In a hollow wrist joint of a cobot arm, the angle of the slow output must be read at the rear, and wires must pass through the middle without touching the fast motor shaft. One part does both; 120 a year.

Datum: the output's coupling face as z = 0, z toward the rear; mm.
- The output flange has a 12 bore from z = −6 to 1, and a flat face around it at z = 1. The part turns with the flange.
- The motor shaft around it has a 14 bore, ends at z = 70.5 and turns at up to 3,030 rpm.
- A ball bearing, 12 × 18 × 4, supports the rear end from z = 71 to 75.
- An encoder ring with a 12 bore follows, up to z = 79.
- The wires' plugs need an opening of 10.
- It carries only the ring and the bearing's drag. Indoors, 0 to 45 °C.

Everything is round and on one axis, so it is a tube with both ends turned, in 6061-T6. The load is next to nothing; the space between plugs and motor shaft sets the sizes.

The bore is 10.4 mm, which passes the plugs. The middle is 13 mm outside, so it runs 0.5 mm clear of the shaft all round, with a wall of 1.3 mm.

The front end is turned to 11.97 mm and bonded into the flange. Its shoulder stands on the flange's face at z = 1, and so fixes the tube's position along the axis. The rear end is 11.99 mm, a sliding fit in the bearing, and carries on through the encoder ring. A second shoulder at z = 71 meets the bearing's inner ring. Chamfers at both ends of the bore protect the wires as they are drawn through.

The model, in build123d:

```python
"""Small wire tube."""

from types import SimpleNamespace
from build123d import *

FOREARM_OFFSET = 7
WRIST_OFFSET = 133.3
WRIST_2 = 99.7
FIT = 0.03
OUTER_PLAY = 0.01
SMALL_CLOCK_D = 3
LITTLE = SimpleNamespace(od=75, seat=71, band=9, band_t=2, bore=64, spigot=8, screw=3, screw_l=8, count=8, pin=SMALL_CLOCK_D, pin_z=3.5)
SMALL = SimpleNamespace(
    name="Small", coupling=LITTLE, od=76, wall=3, front=2.5, axis_z=52, rim_z=76.5, blend=3,
    cap=[(38.5, 84, 0.32), (37.8, 90, 0.22), (36, 95, 0.14), (33, 98.5, 0.09), (28, 100, 0.07)], cap_t=2,
    collar=(68, 1.5), web=(-1.5, 4), pilot=(60, 5.5), rim_bore=52, tube_hub=(18, -6),
    spline=(50, 36.4), spline_z=13, gear_d=70, hat_z=(24, 26), cup=(36, 5), cam=(16, 5.5), cam_grip=0.03,   # the faces of a size 14 hollow strain wave unit
    gear_bc=64, gear_n=8, out_bc=44, out_n=8, screw=3, screw_l=20, thread=9, nose_seal=22, seal_t=3, seal_boss=29,
    bearing=(17, 26, 5), inner_ring=19.9, lip=23, web_z=33, stator=(48, 28), stator_z=(35, 55), magnets=(27, 21),
    shoulder_z=57, plate=(67, 4), plate_flat=25, shaft_bore=14, shaft_end=70.5, tube=(13, 10.4), tube_bearing=(12, 18, 4), tube_ring=13.9,
    hub=(21, 27, 1), hub_z=64, star=(36, 28, 1.5), slip_spring=(0.3, 1.5), clip=(20, 1.2, 2.7), brake_angle=120, brake=(19.5, 31, 10, 8), lead_angle=280,
    encoder=(30, 22, 20), board_z=81, board_d=67, post_r=28, posts=(60, 180, 300), upper_post=6,
    way=(26, 57, 27), wire=1.8, inner_plug=-13.5, outer_plug=17.5, plug_z=2.5, bus_plugs=((-9, 9), (20.5, 9.2)), motor_plug=(-7, -27.5), motor_pins=2.5, lead_flat=31, brake_plug=(-26, 12))
SMALL.neck, LONG_NECK = WRIST_2 - SMALL.axis_z, WRIST_OFFSET - FOREARM_OFFSET - SMALL.axis_z
POINT = 0.3                             # a 118 degree drill point, in diameters


def section(points):
    """The half section of a round piece from its (diameter, z) corners; a third number chamfers a corner."""
    corners = []
    for k, (d, z, *edge) in enumerate(points):
        here = Vector(d / 2, z)
        beside = [Vector(p[0] / 2, p[1]) for p in (points[k - 1], points[(k + 1) % len(points)])]
        corners += [here + (p - here).normalized() * edge[0] for p in beside] if edge else [here]
    return Plane.XZ * Face(Wire.make_polygon(corners))


def drill(holes):
    """Cuts the holes out of the piece that is being built."""
    tools = []
    for h in holes:
        mouth = [(h.sink + 1, -0.5), (h.d, (h.sink - h.d) / 2)] if h.sink else [(h.d, -0.01)]
        floor = [(h.d, h.depth + (0 if h.blind else 0.01))]
        if h.blind and h.kind == "tap":
            floor += [(h.core, h.depth), (h.core, h.drilled)]
        tip = (0, floor[-1][1] + (POINT * h.core if h.blind else 0))
        tools.append(Plane(h.at, z_dir=h.along) * Solid.revolve(section([(0, mouth[0][1]), *mouth, *floor, tip]), 360, Axis.Z))
    add(tools, mode=Mode.SUBTRACT)


def seal_floor(s):
    """The floor of the output flange's seal seat, on which the wire tube's shoulder stands."""
    return s.web[1] - s.seal_t


def tube_bearing_z(s):
    return s.shaft_end + 0.5


def tube_profile(s):
    """Bonded against a shoulder in the flange; its other end runs in a bearing whose seat turns with the motor shaft, right under the output's encoder ring."""
    (outer, bore), end, z0, z1 = s.tube, s.tube_bearing[0], s.tube_hub[1], s.board_z - 2
    return [(bore, z0, 0.3), (end - FIT, z0, 0.2), (end - FIT, seal_floor(s)), (outer, seal_floor(s)), (outer, tube_bearing_z(s)),
            (end - OUTER_PLAY, tube_bearing_z(s)), (end - OUTER_PLAY, z1, 0.2), (bore, z1, 0.3)]


profile = tube_profile(SMALL)
holes = ()

with BuildPart() as part:
    revolve(section(profile), Axis.Z)
    if holes:
        drill(holes)

result = part.part
```
